End cap for a potted switch that slides in a 4.9 mm wide slot. The slot's shoulders close at 35° to a 3.5 mm mouth, and the cap must pass wherever the housing passes.

Zero is the housing's rear face and underside, in mm. The housing is 4.4 wide and 5.1 high, with the slot's shoulders. Its mouth is 3.16 wide and starts 0.62 above the underside. The lead, 2.8 thick, comes straight out with its centre at 2.8; its jacket begins 4 inside the mouth. The housing's ribs end 4.8 inside, the circuit board 5.4.

The cap is threaded on the lead beforehand and slides down it into the housing, which stands mouth up, full of wet epoxy. It has to find its own place there, stay on once the resin is hard, and help to hold the lead, which must stand 56 N. One per cylinder, 50,000 a year.

The cap continues the housing's section for 2.2 mm, with its shoulders 0.5 mm lower, so it slides through the slot with it. PA6 moulds well at this size, and the mould parts at the face that meets the housing.

Two prongs reach 4 mm into the mouth, one on each side under the lead. With 0.1 mm of play to the walls they centre the cap sideways and keep it from sinking, and once the resin has set they anchor it. They end short of the ribs and the board. Each is 0.8 mm wide at its foot and 0.45 mm at the top, because the round jacket comes close there. Nothing on the cap bears on the mouth's roof, though: with the lead's play it can set up to 0.34 mm too high, and the slot leaves the switch only 0.3 mm. The 0.1 mm of play to the side is worth another 0.14 mm on a 35° shoulder. That makes 0.48 mm, so the cap's shoulders lie 0.5 mm lower than the housing's: however high and far aside the cap sets, they don't stand out past them as long as it sits straight. They still cover the housing's mouth, and leave 0.68 mm of wall round the lead's hole, where the sides have 0.7 mm. The top stands in the slot's open mouth and keeps its height. The cap can still twist, though: even round a centred lead the play allows 5°, which carries the top's edge about 0.3 mm aside, where the slot leaves 0.15 mm. So the nest in which the housing stands must reach 2 mm past the mouth and hold the cap's top in line with the housing's, within 0.1 mm to either side, until the resin is hard.

The lead's hole is 3 mm, 0.1 mm clear all round. As the prongs sink in they push resin up into that gap, which bonds the jacket over more length than the 4 mm inside the housing. They displace 4 mm³ and the gap holds only 2 mm³, so from a brimful housing the rest would run out over the faces that slide. The housing is therefore filled to 0.4 mm below the mouth, which leaves room for another 2.3 mm³ round the lead. The gate is in the back, under the lead, where a stub can't rub on the slot.

The model, in FreeCAD:

```python
"""Slim cap. Here y runs back from the housing's front face, so the housing's rear face is y = 24.4; z = 0 is its underside."""

import math
import FreeCAD as App
import Part
from FreeCAD import Vector

EDGE = 0.3  # broken edges and lead-ins
SIDE_SLOT_WIDTH = 4.9
SIDE_SLOT_WALL = 3.9  # from the floor to the shoulders
SIDE_SLOT_SHOULDER = 35  # degrees
DRAFT = 0.6  # degrees
GLUE = 0.1  # bond line
LEAD_D = 2.8
LEAD_GRIP = 4  # of the lead's jacket lies in the resin, which alone holds 70 N at 2 MPa against a pull test of 56 N; the prongs are as long
SLIM_WIDTH = 4.4
SLIM_HEIGHT = 5.1
SLIM_RIDGE = 3.2
SLIM_LENGTH = 24.4
SLIM_WALL = 0.62
SLIM_LIFT = 0.3  # from the slot's floor to the switch, when a set screw in the housing clamps it up against the slot's shoulders
SLIM_CAP_LENGTH = 2.2
SLIM_CAP_DROP = 0.5  # of its shoulders below the housing's: the cap can set 0.34 too high, and its play to the side is worth 0.14 more
SLIM_PRONG = (0.8, 0.45, 0.9)  # two on the cap, beside the lead: width at the foot and at the top, and height
SLIM_PRONG_LEAD = 0.1
SLIM_LEAD_Z = 2.8


def tan(degrees):
    return math.tan(math.radians(degrees))


def outline(y, *corners):
    """The closed wire across a switch at y, through corners given as (x, z)."""
    points = [Vector(x, y, z) for x, z in corners]
    return Part.makePolygon(points + points[:1])


def both_sides(*corners):
    return [*corners, *[(-x, z) for x, z in reversed(corners)]]


def side_slot_shoulder(width):
    """How far above a side slot's floor its shoulders have closed to this width."""
    return SIDE_SLOT_WALL + (SIDE_SLOT_WIDTH - width) / 2 / tan(SIDE_SLOT_SHOULDER)


def slim_outline(lower=0):
    """The slim switch seen from the front; its shoulders lie on those of the side slot, or lower by so much."""
    half, shoulder = SLIM_WIDTH / 2, side_slot_shoulder(SLIM_WIDTH) - SLIM_LIFT - lower
    return both_sides((half - EDGE, 0), (half, EDGE), (half, shoulder), (SLIM_RIDGE / 2, side_slot_shoulder(SLIM_RIDGE) - SLIM_LIFT - lower), (SLIM_RIDGE / 2, SLIM_HEIGHT))


def slim_prongs():
    """They locate the cap in the housing's mouth and anchor it in the resin"""
    foot, top, high = SLIM_PRONG
    side, floor = SLIM_WIDTH / 2 - SLIM_WALL - GLUE, SLIM_WALL + GLUE
    slope = (foot - top) / high  # of the inner flank, x per z
    tip = SLIM_LENGTH - LEAD_GRIP

    def section(y, inset):
        low, up = floor + inset, floor + high - inset
        flank = side - foot + inset * math.hypot(1, slope)
        return outline(
            y,
            (flank + (low - floor) * slope, low),
            (side - inset, low),
            (side - inset, up),
            (flank + (up - floor) * slope, up),
        )

    prong = Part.makeLoft([section(SLIM_LENGTH, 0), section(tip, LEAD_GRIP * tan(DRAFT))], True, True)
    tip_edges = [e for e in prong.Edges if abs(e.CenterOfMass.y - tip) < 0.001]
    prong = prong.makeChamfer(SLIM_PRONG_LEAD, tip_edges)
    return [prong, prong.mirror(Vector(0, 0, 0), Vector(1, 0, 0))]


cap = Part.Face(outline(SLIM_LENGTH, *slim_outline(lower=SLIM_CAP_DROP))).extrude(Vector(0, SLIM_CAP_LENGTH, 0))
cap = cap.multiFuse(slim_prongs()).removeSplitter()
# Hole for the lead: the resin that the prongs displace rises in it and bonds the jacket
cap = cap.cut(Part.makeCylinder(LEAD_D / 2 + GLUE, SLIM_CAP_LENGTH, Vector(0, SLIM_LENGTH, SLIM_LEAD_Z), Vector(0, 1, 0)))

result = cap
Part.show(result)
```
